Job: hold a 50 × 55 mm circuit board on a flat foam-board base, without screws, and take up the solder pins under it. One per robot, 2,000 robots a year, indoors.

From the board's centre, x to the left and y to the rear:
- Terminal pins reach 2.2 mm below the board. They stand in rows at x = ±19, and another row lies at y = 23.5.
- The chip's and jumpers' pins, nearer the centre, reach 1.2 mm below.
- Two M3 screw ends rise 0.8 mm above the base, at x 12.15, y −11.45 and x 12.15, y 13.95. Each stands in an 8 mm hole in the base.
- The battery lead plugs in from above at x −9, y 23. Its socket's pins reach 1.2 mm below the board.

Hands press the board down with up to 50 N when plugging in leads.

Double-sided foam tape, cut on a steel-rule die, bonds both faces and yields where short pins press into it.

The long terminal pins decide the size. At 32 × 38 mm, the tape ends at x = ±16 and y = ±19, inside the terminal rows, so those pins hang free. Its 3 mm thickness leaves 0.8 mm below their 2.2 mm tips. The chip's and jumpers' 1.2 mm pins sink into the foam.

Two 4 mm holes clear the 3 mm screw ends by 0.5 mm all round. The outer edge of each hole keeps 1.85 mm of tape beside it.

About 1,190 mm² of adhesive remains on the board's side, and about 1,115 mm² bonds to the base, which has 8 mm holes round the screws. A 50 N press gives 0.04 MPa on average. But the battery plug is pressed in 4 mm beyond the tape's rear edge, which brings nearly 0.3 MPa to the nearest corner if the foam yields in proportion; how far it yields under a press there should be tested, given the 0.8 mm pin gap.

The part in OpenSCAD (millimetres):

```openscad
// Driver tape.

$fn = 96;

grid_pitch = 12.7;
grid_count = 6;
grid_y = -30;
driver_at = [-18.5, 0.5];
driver_tape = [32, 38, 3];
tip_room = 4;
pad_corner = 0.5;
case_at = [-grid_pitch / 2, grid_y + grid_pitch * (grid_count - 1) / 2];  // midway between the two M3 screws, on the robot's datum, as is driver_at, the board's centre
case_screws = [for (way = [-1, 1]) case_at + [0, way * grid_pitch]];  // the front and the rear screw, on the same datum
pad_holes = [for (screw = case_screws) screw - driver_at];

module foam_block(size, hole) {
    linear_extrude(height = size[2])
        difference() {
            offset(r = pad_corner)
                square([size[0] - 2 * pad_corner, size[1] - 2 * pad_corner], center = true);
            for (at = pad_holes)
                translate(at)
                    circle(d = hole);
        }
}

foam_block(driver_tape, tip_room);
```
